- The backbone of a robot thumb between its base pivot and outer joint; it also houses the outer joint's drive.
- Datum: middle of the outer joint's axis; x along it, y away from the gripping side, z towards the tip.
- Outer joint: a tongue 9.1 mm wide on a 2.96 mm pivot, with a 13 mm worm wheel. It turns 62° and stops on this part 2° beyond each end.
- Worm, 7 mm across, along z at y = 8.5. Gear motor 12 mm across and 27 mm long, face at z = -10.5, with an 11.6 mm square board behind it.
- Base pivot at y = 9.2, z = -39.1, between two arms 15.8 mm apart.
- On each side a link, 3 mm wide, runs at x = 6.3 to 7.8 from (y -4.7, z -46.7) to (6.7, -4.4).
- Worm bushes: one pressed into a 3.5 mm bore at the tip end, one screwed in from the motor's side on an 8.5 x 0.5 mm thread. The motor's pilot sits in an 8.6 mm bore, with a key and an M2 set screw.
- A 1.4 mm screw that joins the thumb's two covers passes along x at y = -9.3, z = -27.7. The motor's lead is tied to a 2 mm pin, pressed in along x at y = 9.4, z = -45.2.
- Loads: 690 N of worm thrust; 93 N sideways at the tip for a second.
- 10,000 a year.

The motor fills the middle, so the load has to pass round it in two thin rails. At the base each is 1.65 mm thick, between a gap of 0.15 mm beside the motor and the arms outside. Die-cast aluminium, with a yield near 160 MPa, is too weak in that space, so the part is steel. I estimate about 250 MPa under the sideways peak, against a yield near 400 MPa for the sintered metal, to be tested.

The part is 42CrMo4, metal injection moulded with two slides and blackened. The worm chamber is bored in line afterwards, so worm and pivot keep their distance in one piece.

The rails are about 9 mm deep at mid-length. From there forward their lower edge follows the side links, which pass in the same plane. Towards the housing they thicken round the motor, and on each side a brace runs from the housing to the rail.

Two cheeks, 1.5 mm thick, hold the outer pivot. Between them a wall and two noses stop the tip at its two ends. Threads for the base screws are tapped straight into the rails.

The model, in build123d:

```python
"""Thumb frame."""

import math
from collections import namedtuple
from build123d import *

Bore = namedtuple("Bore", "at along d depth kind lead through pitch", defaults=("drill", 0, True, 0))
COARSE = {1.4: 0.3, 1.6: 0.35, 2: 0.4, 2.5: 0.45, 3: 0.5}
PX = (1, 0, 0)
NX = (-1, 0, 0)
NY = (0, -1, 0)
PZ = (0, 0, 1)
DOWEL_HOLE = 1.98
LEAD_IN, EDGE_R = 0.3, 0.5
THUMB_BASE = (-9, 15.8)
THUMB_JOINT = (10, 51.2)
THUMB_RISE = 15
MODULE = 0.5
TEETH = 22
WORM_PITCH_D = 6
BUSH_FACE = 4
ROLLING_R = MODULE * TEETH / 2
WORM_Y = ROLLING_R + WORM_PITCH_D / 2
TOP_SEAT = 3.5
TOP_FLANGE_T = 0.5
CHAMBER_D = 7.2
THRUST_SEAT = 8
THRUST_THREAD = 8.5
THRUST_PITCH = 0.5
THRUST_SHOULDER = -4.5
THRUST_THREAD_TOP = -5.4
MOTOR_FACE = -10.5
NOSE_D = 8.6
NOSE_L = 2.9
NOSE_GROOVE_AT = 1.6
SET_SCREW_L = 2
NOSE_KEY_D, NOSE_KEY_R, NOSE_KEY_L = 1.5, 4.7, 1.6  # clocks the gear motor and takes its torque
PIVOT_HEAD_D = 3.4
CHEEK_IN = 4.7
CHEEK_OUT = 6.2
TONGUE_R = 4.4
WHEEL_SLOT = 2.4
PIVOT_SEAT_D = 2.98
HOUSING_FRONT, HOUSING_BACK, HOUSING_TOP, POCKET_FLOOR, HOUSING_FLOOR = 5.8, 14.5, 6.8, -6.8, -9
SIDE_LINK_IN = 6.3
SIDE_LINK_T = 1.5
SIDE_LINK_OUT = SIDE_LINK_IN + SIDE_LINK_T
SHOULDER_THREAD, SHOULDER_PITCH = 1.4, 0.2
ARM_R = 2.8
THUMB_FRAME_BEVEL = 1.1
RAIL_IN, THUMB_FRAME_BACK = 6.15, 13.5
RAIL_ROOT_IN, RAIL_TAPER_END, RAIL_BELLY = 3.5, -36, (3.8, -23)  # towards the housing the rails thicken round the motor, and a brace runs to each one's belly
TOE_ANGLE = -35
TIE_PIN = (-10.8, 10)
TIE_EYE_R = 1.9
COVER_SCREWS = [(11.8, 22), (-12, 34)]
SPINE_TAIL = 1


def point(axis, u, v, w):
    """u, v across the axis in the order x, y, z; w along it."""
    return Vector({"x": (w, u, v), "y": (u, w, v), "z": (u, v, w)}[axis])


def outline(corners, axis, w, inset=0.0):
    """A closed outline through corners (u, v, radius), square to the axis at w, moved inward by inset."""
    spots = [Vector(c[0], c[1]) for c in corners]
    turn = math.copysign(1, sum(a.cross(b).Z for a, b in zip(spots, spots[1:] + spots[:1])))
    bends = []
    for k, corner in enumerate(corners):
        a, b = (spots[k] - spots[k - 1]).normalized(), (spots[(k + 1) % len(spots)] - spots[k]).normalized()
        tip = spots[k] + Vector(-a.Y - b.Y, a.X + b.X) * (turn * inset / (1 + a.dot(b)))
        bend = [tip]
        if len(corner) > 2 and corner[2]:
            radius, half = max(corner[2] - inset * math.copysign(1, a.cross(b).Z * turn), 0.1), math.acos(a.dot(b)) / 2
            bend = [tip - a * radius * math.tan(half), tip + (b - a).normalized() * radius * (1 / math.cos(half) - 1), tip + b * radius * math.tan(half)]
        bends.append([point(axis, p.X, p.Y, w) for p in bend])
    edges = []
    for bend, following in zip(bends, bends[1:] + bends[:1]):
        if len(bend) == 3:
            edges.append(Edge.make_three_point_arc(*bend))
        if (following[0] - bend[-1]).length > 1e-6:
            edges.append(Edge.make_line(bend[-1], following[0]))
    return Wire(edges)


def oblong(u0, u1, v0, v1, r=0, r_far=None):
    """Corners of a rectangle; r_far is the radius of those at v1."""
    r_far = r if r_far is None else r_far
    return [(u0, v0, r), (u1, v0, r), (u1, v1, r_far), (u0, v1, r_far)]


def prism(corners, axis, start, end, draft=0.0, parting=None, inset=0.0):
    """The outline extruded from start to end. With draft it narrows from start, or both ways from the parting."""
    if not draft:
        return Solid.extrude(Face(outline(corners, axis, start, inset)), point(axis, 0, 0, end - start))
    widest, levels = (start, (start, end)) if parting is None else (parting, (start, parting, end))
    return Solid.make_loft([outline(corners, axis, w, inset + abs(w - widest) * math.tan(math.radians(draft))) for w in levels], ruled=True)


def eased(solid, axis, size, rounded=False):
    """The prism with the rims of its two ends chamfered, or rounded."""
    ends = solid.faces().filter_by(axis).sort_by(axis)
    rims = [*ends[0].edges(), *ends[-1].edges()]
    return solid.fillet(size, rims) if rounded else solid.chamfer(size, None, rims)


def post(at, d, axis, start, end, draft=0.0):
    """A round boss or core pin, d across at start."""
    base, length = Plane(point(axis, *at, start), z_dir=point(axis, 0, 0, end - start)), abs(end - start)
    if not draft:
        return Solid.make_cylinder(d / 2, length, base)
    return Solid.make_cone(d / 2, d / 2 - length * math.tan(math.radians(draft)), length, base)


def turned(profile):
    """The profile (radius, z) revolved about z."""
    return Solid.revolve(Face(outline(profile, "y", 0)), 360, Axis.Z)


def tap_drill(bore):
    return round(bore.d - (bore.pitch or COARSE[bore.d]), 2)


def drilled_depth(bore):
    """A blind thread's core hole runs three pitches further."""
    return bore.depth + 3 * COARSE[bore.d] * (not bore.through) if bore.kind == "tap" and not bore.pitch else bore.depth


def bored(bores):
    """What drills, reamers and taps take away."""
    cuts = []
    for bore in bores:
        r, lead = bore.d / 2, max(bore.lead, bore.d) / 2
        profile = [(0, -0.3), (lead, -0.3), *([(lead, 0), (r, lead - r)] if lead > r else []), (r, bore.depth)]
        if bore.through or bore.kind == "flat" or bore.pitch:
            profile.append((0, bore.depth))
        elif bore.kind == "tap":
            profile += [(tap_drill(bore) / 2, bore.depth), (tap_drill(bore) / 2, drilled_depth(bore)), (0, drilled_depth(bore) + 0.18 * tap_drill(bore))]
        else:
            profile.append((0, bore.depth + 0.18 * bore.d))
        cuts.append(Plane(bore.at, z_dir=bore.along) * turned(profile))
    return cuts


THUMB_ON_CARRIER = Pos(THUMB_JOINT[0], 0, THUMB_JOINT[1]) * Rot(0, THUMB_RISE, 0) * Rot(0, 0, 90)


def on_thumb(up, out):
    """Turns a place given up along, and out from, the axis on which the whole thumb swings into y, z from the outer joint."""
    spot = (THUMB_ON_CARRIER.inverse() * Pos(up, 0, out)).position
    return spot.Y, spot.Z


WORM_BORES = [Bore((0, WORM_Y - NOSE_KEY_R, MOTOR_FACE), PZ, NOSE_KEY_D + 0.05, NOSE_KEY_L + 0.4, through=False),
              Bore((0, WORM_Y, MOTOR_FACE), PZ, NOSE_D, NOSE_L + 0.1, "flat", NOSE_D + 0.6, False),
              Bore((0, WORM_Y, MOTOR_FACE), PZ, THRUST_SEAT, THRUST_SHOULDER - MOTOR_FACE, "flat", through=False),
              Bore((0, WORM_Y, MOTOR_FACE), PZ, CHAMBER_D, BUSH_FACE + TOP_FLANGE_T - MOTOR_FACE, "flat", through=False),
              Bore((0, WORM_Y, MOTOR_FACE), PZ, THRUST_THREAD, THRUST_THREAD_TOP + 0.1 - MOTOR_FACE, "tap", through=False, pitch=THRUST_PITCH),
              Bore((0, WORM_Y, BUSH_FACE + TOP_FLANGE_T), PZ, TOP_SEAT, 2.6, "ream", TOP_SEAT + 0.5)]
SET_SCREW_BORE = Bore((0, HOUSING_BACK, MOTOR_FACE + NOSE_GROOVE_AT), NY, 2, SET_SCREW_L, "tap")
PIVOT_BORE = Bore((CHEEK_OUT, 0, 0), NX, PIVOT_SEAT_D, 2 * CHEEK_OUT, "ream", PIVOT_HEAD_D)
THUMB_FRAME_BORES = [*WORM_BORES, SET_SCREW_BORE, *(Bore((s * SIDE_LINK_OUT, *on_thumb(*TIE_PIN)), (-s, 0, 0), DOWEL_HOLE, SIDE_LINK_OUT - RAIL_IN, "ream", 2.3) for s in (-1, 1)),
                     PIVOT_BORE._replace(at=(-CHEEK_OUT, 0, 0), along=PX),
                     *(Bore((s * SIDE_LINK_OUT, *on_thumb(*THUMB_BASE)), (-s, 0, 0), SHOULDER_THREAD, SIDE_LINK_OUT - RAIL_IN, "tap", pitch=SHOULDER_PITCH) for s in (-1, 1))]


def polar(r, angle):
    return r * math.cos(math.radians(angle)), r * math.sin(math.radians(angle))


def thumb_pocket():
    """The room between the thumb frame's cheeks, round the noses that stop the tip."""
    side = [(-11, POCKET_FLOOR - 0.2), (HOUSING_FRONT, POCKET_FLOOR, 0.5), (HOUSING_FRONT, HOUSING_TOP + 0.1), (16, HOUSING_TOP + 0.2), (16, 13), (-11, 13)]
    nose = [polar(TONGUE_R + 0.3, TOE_ANGLE), polar(8, TOE_ANGLE), (HOUSING_FRONT + 0.7, -0.5), polar(TONGUE_R + 0.3, TOE_ANGLE + 14)]
    noses = [prism(nose, "x", s * (WHEEL_SLOT + 0.2), s * 7) for s in (-1, 1)]
    return (prism(side, "x", -6, 6) & prism(oblong(-CHEEK_IN + 0.14, CHEEK_IN - 0.14, -9, 14), "y", 16, -12, -0.5)) - noses


def thumb_motor_room():
    """The room between the thumb frame's rails: round at the gearhead, and flat-sided at the servo board."""
    half = [(RAIL_ROOT_IN, MOTOR_FACE), (RAIL_IN, RAIL_TAPER_END), (RAIL_IN, -50)]
    return prism([*half, *((-x, z) for x, z in reversed(half))], "y", 0, HOUSING_BACK + 2) + post((0, WORM_Y), 2 * RAIL_IN, "z", MOTOR_FACE, RAIL_TAPER_END)


def thumb_frame_moulding():
    (y, z), eye, pin, back, floor = on_thumb(*THUMB_BASE), on_thumb(*COVER_SCREWS[0]), on_thumb(*TIE_PIN), THUMB_FRAME_BACK, HOUSING_FLOOR
    side = [(HOUSING_BACK, MOTOR_FACE), (HOUSING_BACK, -7, 1), (back, -4, 1), (back, 8, 1.5), (5, 8.2, 6), (-1.5, 10.2, 3), (-5.3, 8.4, 2.8), (-4.1, -0.2, 3), (-8.2, -4.8, 1.2), (-7.2, floor),
            (1, floor, 0.6), (2.2, MOTOR_FACE, 0.8)]
    spine = [(-6.4, floor + 0.5), (-6.2, -10.6), (-7.4, -11, 0.4), (-10, -17.4, 0.5), (-9.6, -18.7), (-7.8, -19), (-4.8, -11.5, 2), (-4.8, floor + 0.5)]
    tail = [(-8.7, -17.5), (eye[0] - 1.5, eye[1] + 1.5, 2), (eye[0] - 1.5, eye[1] - 1.6, 1.4), (eye[0] + 1.6, eye[1] - 1.6, 1.4), (-2, floor + 0.5), (-5.6, floor + 0.5), (-5.6, -12)]
    rail = [(back - 0.7, -3.4), (10.4, -3.4, 0.6), (7, -11, 3), (*RAIL_BELLY, 3), (y - ARM_R + 0.4, z - ARM_R, 2.7), (y + ARM_R, z - ARM_R, 2.7), (back - 0.1, -12, 10)]
    brace = [(1.6, floor + 0.5), (5, floor + 0.5), (5, -14.5, 0.5), (WORM_Y, -14.5), (WORM_Y, RAIL_BELLY[1] - 3), (RAIL_BELLY[0] + 0.8, RAIL_BELLY[1] - 3)]
    tie_eye = [(y - TIE_EYE_R, z), (pin[0] - TIE_EYE_R, pin[1] - TIE_EYE_R, TIE_EYE_R - 0.1), (pin[0] + TIE_EYE_R, pin[1] - TIE_EYE_R, TIE_EYE_R - 0.1), (y + TIE_EYE_R, z)]
    bevel = [(CHEEK_OUT - THUMB_FRAME_BEVEL - 1, floor - 1), (CHEEK_OUT + 1, floor - 1), (CHEEK_OUT + 1, floor + THUMB_FRAME_BEVEL + 1)]
    with BuildPart() as frame:
        add(eased(prism(side, "x", -CHEEK_OUT, CHEEK_OUT, 0.5, parting=0), Axis.X, EDGE_R, rounded=True))
        add([prism([(s * x, height) for x, height in bevel], "y", -9, 0.4) for s in (-1, 1)], mode=Mode.SUBTRACT)
        add(eased(prism(spine, "x", -5, 5, 0.5, parting=0), Axis.X, LEAD_IN))
        add(prism(tail, "x", -SPINE_TAIL, SPINE_TAIL))
        for corners, outside in ((rail, SIDE_LINK_OUT), (tie_eye, SIDE_LINK_OUT), (brace, CHEEK_OUT)):
            add([prism(corners, "x", s * RAIL_ROOT_IN, s * outside) - thumb_motor_room() for s in (-1, 1)])
        add([thumb_pocket(), post(eye, 1.6, "x", -2, 2)], mode=Mode.SUBTRACT)
    return frame.part


with BuildPart() as frame:
    add(thumb_frame_moulding())
    add(bored(THUMB_FRAME_BORES), mode=Mode.SUBTRACT)

result = frame.part
```
